Please design the upright that holds a customer's camera in a mapping airplane, lens down. The camera weighs up to 1.2 kg and sees 15 g in a hard landing.

Heights are from the tray's top face, widths from the middle. The camera's base lies flat on the upright's front face, with the lens axis 35 mm ahead of it. It is held by a 1/4-20 screw from behind, whose height must be adjustable from 33 to 78 mm to suit different lenses. The 6 mm tray has two slots, 20.2 x 6.2 mm, 30 mm either side. Two gussets stand behind, 19 mm either side and 62 high, each with a tab 12 wide, 6 thick and 6 long at height 31. Tray, upright and gussets are glued together. A deck lies 108 mm above the tray. It's dry inside the fuselage; 2,000 a year.

At 15 g the camera pulls with 1.2 x 147 = 177 N, 35 mm off the face: 6.2 N m of bending. The gussets stiffen the lower part, so the worst case is a screw at the top of the slot. There the plate is 34 mm wide less the slot. In 6 mm birch plywood the stress is at most 6,200 / 162 = 38 MPa; in 3 mm it would be 153 MPa, which is too much. Birch plywood of 6 mm bears about 50 MPa along its face grain but only about 30 across it, so the face grain must run from foot to top. The tray's slots take 6 mm as well.

It is laser-cut, which gives slot, tenons and outline in one go. The foot is 80 mm wide and tapers to 24 at the top, 86 mm up, well under the deck. Two tenons, 20 wide and 6 long, enter the tray.

The camera's slot is 6.6 mm wide for the 6.35 mm screw, with 45 mm of travel. Two openings of 6.2 x 12.2 mm take the gussets' tabs. A rounded window lies near the foot.

The model, in CadQuery:

```python
"""Camera plate. Stands on the payload tray. The camera's base lies on it, so that its lens looks down; the slot suits lenses 20 to 60 long.
Drawn lying flat: x runs across, y up from the tray's top face, and z back from the face that the camera lies on."""

import cadquery as cq

PLAY = 0.2  # round the gussets' tabs, which are glued in
TENON_X, TENON_W = 30, 20
RAIL_Z = 22  # the tray's top face, above the fuselage's belly
CAMERA_PLATE = [(40, 0), (24, 66), (12, 86)]
CAMERA_SLOT_Z = (55, 100)  # the screw's lowest and highest place, above the belly too
CAMERA_SCREW_D = 6.35
STAND_T = 6  # tray, camera plate and gussets: they carry the camera through a hard landing
GUSSET_X, GUSSET, GUSSET_TAB = 19, (27, 62), 12


def both_sides(half):
    """A whole outline from its right half."""
    return [*half, *[(-u, v) for u, v in half[::-1]]]


low, high = (z - RAIL_Z for z in CAMERA_SLOT_Z)
slot_w = CAMERA_SCREW_D + 0.25

window = (
    cq.Workplane("XY")
    .center(0, 14)
    .rect(26, 16)
    .extrude(STAND_T)
    .edges("|Z")
    .fillet(6)
)

plate = (
    cq.Workplane("XY")
    .polyline(both_sides(CAMERA_PLATE))
    .close()
    .extrude(STAND_T)
    .pushPoints([(TENON_X, -STAND_T / 2), (-TENON_X, -STAND_T / 2)])
    .rect(TENON_W, STAND_T)
    .extrude(STAND_T)
    .pushPoints([(0, (low + high) / 2)])
    .slot2D(high - low + slot_w, slot_w, 90)
    .cutBlind(STAND_T)
    .pushPoints([(GUSSET_X, GUSSET[1] / 2), (-GUSSET_X, GUSSET[1] / 2)])
    .rect(STAND_T + PLAY, GUSSET_TAB + PLAY)
    .cutBlind(STAND_T)
    .cut(window)
)

result = plate
```
